Behind the child in a walking trainer stands a pad that the pelvis can lean on. This is its cushion.
- It lies on a plywood board, 213 wide and 313 high with 24 mm corners. The board's metal inserts are sunk below its face.
- Cloth, 1 mm thick, is stretched over the cushion, drawn round the board's edge and stapled behind.
- A harness belt hangs 32 mm in front of the board's face and should hang free of the pad.
- Worst load: a 60 kg child leaning with full weight, 590 N, spread over the pad.
- The child's back and hips slide over the front edges.
- 150 a year.

The belt sets the thickness. Of the 32 mm in front of the board, the cloth takes 1, and I want a few millimetres free, so the cushion is 25 mm thick. With 590 N spread over 213 x 313 mm the mean pressure is about 9 kPa; the foam's grade must be chosen so that it doesn't bottom out at that.

Its outline follows the board's exactly, corners included, so the stretched cloth finds no step at the joint. The back is left flat for gluing, because the inserts don't stand out.

The front edge is rounded to 10 mm all round. A square edge would press into the hips and crease the cloth where it turns. The remaining 15 mm of straight side keeps full support near the border.

I rout it from slab foam: 150 a year don't pay for a foaming mould, and the router cuts outline and rounded edge alike.

The model, in OpenSCAD:

```openscad
// Pelvis foam.

$fn = 96;

FOAM_T = 25;
FOAM_EDGE = 10;
PELVIS_PAD = [213, 313, 24];  // width, height, corner radius

// Round post with its top edge rounded over.
module corner_post(r, h, edge) {
    steps = $fn / 4;
    rotate_extrude()
        polygon(concat(
            [[0, 0], [r, 0]],
            [for (i = [0 : steps])
                let (a = 90 * i / steps)
                [r - edge + edge * cos(a), h - edge + edge * sin(a)]],
            [[0, h]]
        ));
}

module foam(pad) {
    width = pad[0];
    height = pad[1];
    corner = pad[2];
    hull()
        for (x = [-1, 1], y = [-1, 1])
            translate([x * (width / 2 - corner), y * (height / 2 - corner), 0])
                corner_post(corner, FOAM_T, FOAM_EDGE);
}

foam(PELVIS_PAD);
```
